A hand-pushed table has to lock at three places, and this piece, fixed under the table, receives the locking pin. Taking the middle position as zero, the table stops at -300, 0 and +150 mm along its travel. The sprung pin, 10 mm across, stands still on the frame and rises 7 mm, 0.8 of it chamfer, above a nylon collar 25 mm wide, on which the piece slides at all times. The collar's top lies 18 mm below the table's underside. Fixings can reach the piece only from a line parallel to the travel, 13 mm to one side of the pin's path. When the pin catches the moving table the force reaches 2.3 kN, and between positions the pin scrapes along the surface. Play at the pin should stay near 0.1 mm. Sixty a year, indoors.

The pin needs three holes in a smooth track, so a flat bar will do: C45, 30 x 8 mm, sawn to 500. The end holes are 450 mm apart, and 25 mm beyond each keeps the strip's ends from running onto the 25 mm collar at both ends of travel.

The holes are 10.1 mm, with a 0.4 mm lead-in on the underside. When the pin catches, about 5.8 mm of its depth bears: 2,300/(10 x 5.8) = 40 MPa. Wear decides the material, then, not strength. The track is induction-hardened and the rest left soft, so the threads can be tapped.

Five M4 threads at 75 mm pitch lie on the fixing line. The pin's track is set 4 mm off the bar's middle, which leaves 5.95 mm of steel both to the edge and to the nearest thread. The bar is thinner than the 18 mm space, so 10 mm spacers make up the rest. It is blackened and oiled, which hardly changes the hole size.

The model, in CadQuery:

```python
"""Detent strip. The origin is the middle of its underside, where the pin enters; y is the travel, and the hole for the middle position lies at y = -75."""

import cadquery as cq

LEAD_IN = 0.4
STATIONS = (-300, 0, 150)  # where the table locks, from its middle position
END_STATIONS = (STATIONS[0], STATIONS[-1])
DETENT_W = 30
DETENT_T = 8
DETENT_L = 500
DETENT_HOLE = 10.1
DETENT_TRACK = 4
DETENT_SCREWS = [(-9, 75 * k) for k in range(-2, 3)]  # M4, tapped through
PLUNGER_Y = -635
DETENT_Y = PLUNGER_Y - sum(END_STATIONS) / 2
DETENT_HOLES = [(DETENT_TRACK, PLUNGER_Y - station - DETENT_Y) for station in STATIONS]

bar = (
    cq.Workplane("XY")
    .box(DETENT_W, DETENT_L, DETENT_T, centered=(True, True, False))
    .faces(">Z")
    .workplane(origin=(0, 0, 0))
    .pushPoints(DETENT_HOLES)
    .hole(DETENT_HOLE)
    .faces("<Z")
    .edges("%CIRCLE")
    .chamfer(LEAD_IN)
    .faces(">Z")
    .workplane(origin=(0, 0, 0))
    .pushPoints(DETENT_SCREWS)
    .hole(4)
)

result = bar
```
